Six cables hang in a free loop between a robot's fixed column and its lift carriage. This part holds the loop's upper end clear of the column.

Datum: the column's centre, measured forward.
- Column leg: hollow, 4 mm steel, with an upright flat outer face from −94 to 207 mm at this height.
- Cable clamp: 138 mm long and 30 wide, its middle at 535, lying against the part's upright face. Two M6 screws at 475 and 595, entered from the clamp's side only.
- Cables weigh little, but somebody will pull on them: allow 200 N in any direction at the clamp.
- The loop swings with every lift, once a minute for years.

Make 12 a year.

The clamp hangs well out in front of the leg, so this is a cantilever, and the hand that pulls on the cables sets its size. A flat bar shape of S235, 520 x 50 x 10 mm, stands on edge against the leg. It is laser-cut and welded on.

It starts at 100 mm, which gives about 107 mm of overlap with the leg's flat face for the seams. It ends at 620, a little past the clamp.

The weak direction is sideways, across the 10 mm. With the clamp 328 mm beyond the flat face: 200 x 328 / (50 x 10² / 6) = 79 MPa, well under yield. Downward it is only 16.

Ten millimetres also holds M6 threads directly, so the clamp's screws need no nuts behind. The 50 mm width backs the whole clamp. The free end has 10 mm corner radii.

The model, in CadQuery:

```python
"""Loop arm."""

import cadquery as cq

LIFT_LINES = ("Y power", "Y encoder", "earth", "lift signals", "Z power", "Z encoder")
LOOP_PITCH = 18
LIFT_LOOP_Y = 535
LOOP_ARM_W = 50
LOOP_ARM_T = 10
LOOP_ARM_END = 620
LOOP_ARM_FROM = 100
BOTH = (-1, 1)


def clamp_screws():
    return [(0, side * (LOOP_PITCH * len(LIFT_LINES) / 2 + 6)) for side in BOTH]


start = LOOP_ARM_FROM

result = (
    cq.Workplane("XY", origin=(start, 0, 0))
    .box(LOOP_ARM_END - start, LOOP_ARM_W, LOOP_ARM_T, centered=(False, True, False))
    .edges("|Z and >X")
    .fillet(10)
    .cut(
        cq.Workplane("XY")
        .pushPoints([(LIFT_LOOP_Y + y, 0) for _, y in clamp_screws()])
        .circle(6 / 2)
        .extrude(LOOP_ARM_T)
    )
)
```
